Closes the underside of a drone's motor housing and carries a spray nozzle's mount. Origin on the motor's axis, x outward.

1. The housing's lower rim has corners at (53, ±16), (41, ±31), (-27, ±31) and (-50, ±22.5).
2. M3 threads in the rim's bosses: (41, ±24) and (-33, ±23.5).
3. The nozzle mount, 17 mm across flats, hangs at (28, 0) on an M6 screw put in from above.
4. A speed controller lies inside, so nothing may rise more than 3.5 mm into the housing.
5. The housing's top has open slots: water that enters must leave.
6. It comes off for each controller change, and sees pesticide mist and hosing.
7. The load is only the nozzle and its stem.

Make 1,200 a year, as light as is sensible.

A flat plate is enough, because the housing's walls do the structural work. I choose 1.2 mm 5052-H32 sheet, which resists corrosion well, laser cut and anodised.

The outline follows the housing's rim, with rounded corners, so no edge sticks out to catch a hose or a glove. Four 3.4 mm holes match the bosses.

The nozzle mount's screw passes a 6.4 mm hole at x = 28. Mount and screw head clamp the sheet between them, so the thin metal needs no thread, and the button head rises only 3.3 mm inside.

Water leaves by a 6 mm hole on the motor's axis, clear of the nozzle mount. A 2.5 mm hole would be too small: surface tension across it carries 4 x 0.072 / (9810 x 0.0025) = 11.7 mm of water. Less 1.2 mm in the sheet and 1.25 mm in the hanging drop, up to 9 mm could stand inside, and the speed controller might lie in it. By the same sum, the 6 mm hole carries 4.9 mm, less 1.2 mm in the sheet and 3 mm in the drop: it holds back only 0.7 mm.

The model, in build123d:

```python
"""Box cover."""

from build123d import *

CLEAR = {2.5: 2.9, 3: 3.4, 4: 4.5, 6: 6.4}
BOX_TIP, BOX_TIP_HALF, BOX_CORNER_X, BOX_HALF, BOX_HIP_X, BOX_NECK_X, BOX_NECK_HALF, CHEEK_END = 53, 16, 41, 31, -27, -50, 22.5, -66
COVER_T, COVER_END = 1.2, -50
COVER_SCREWS = [(x, side * y) for x, y in ((41, 24), (-33, 23.5)) for side in (1, -1)]
COVER_DRAIN_D = 6  # surface tension would hold 9 mm of water over a 2.5 mm hole
STUB_X = 28
STUB_TAP = 6  # M6 through: its own screw from above, a nozzle stem from below


def both_flanks(half):
    """Corners (x, y, radius) and their mirror images across y = 0."""
    return half + [(x, -y, r) for x, y, r in reversed(half)]


def rounded_outline(corners, inset=0):
    """A face through corners (x, y, radius), drawn in by inset."""
    turn = sum(a[0] * b[1] - b[0] * a[1] for a, b in zip(corners, corners[1:] + corners[:1]))
    face = Face(Wire.make_polygon([(x, y) for x, y, _ in (corners if turn > 0 else corners[::-1])]))
    for x, y, radius in corners:
        if radius:
            face = face.fillet_2d(radius, [face.vertices().sort_by_distance((x, y, 0))[0]])
    return Face(face.outer_wire().offset_2d(-inset, kind=Kind.INTERSECTION)) if inset else face


def box_plan(end=CHEEK_END):
    return rounded_outline(both_flanks([(BOX_TIP, BOX_TIP_HALF, 2), (BOX_CORNER_X, BOX_HALF, 2), (BOX_HIP_X, BOX_HALF, 5), (BOX_NECK_X, BOX_NECK_HALF, 9 if end < BOX_NECK_X else 2)] + [(end, BOX_NECK_HALF, 0)] * (end < BOX_NECK_X)))


with BuildPart() as cover:
    with BuildSketch():
        add(box_plan(COVER_END))
    extrude(amount=COVER_T)
    with Locations(*COVER_SCREWS):
        Hole(CLEAR[3] / 2)
    with Locations((STUB_X, 0)):
        Hole(CLEAR[STUB_TAP] / 2)
    Hole(COVER_DRAIN_D / 2)  # drain for what the motor's slots let in

result = cover.part
```
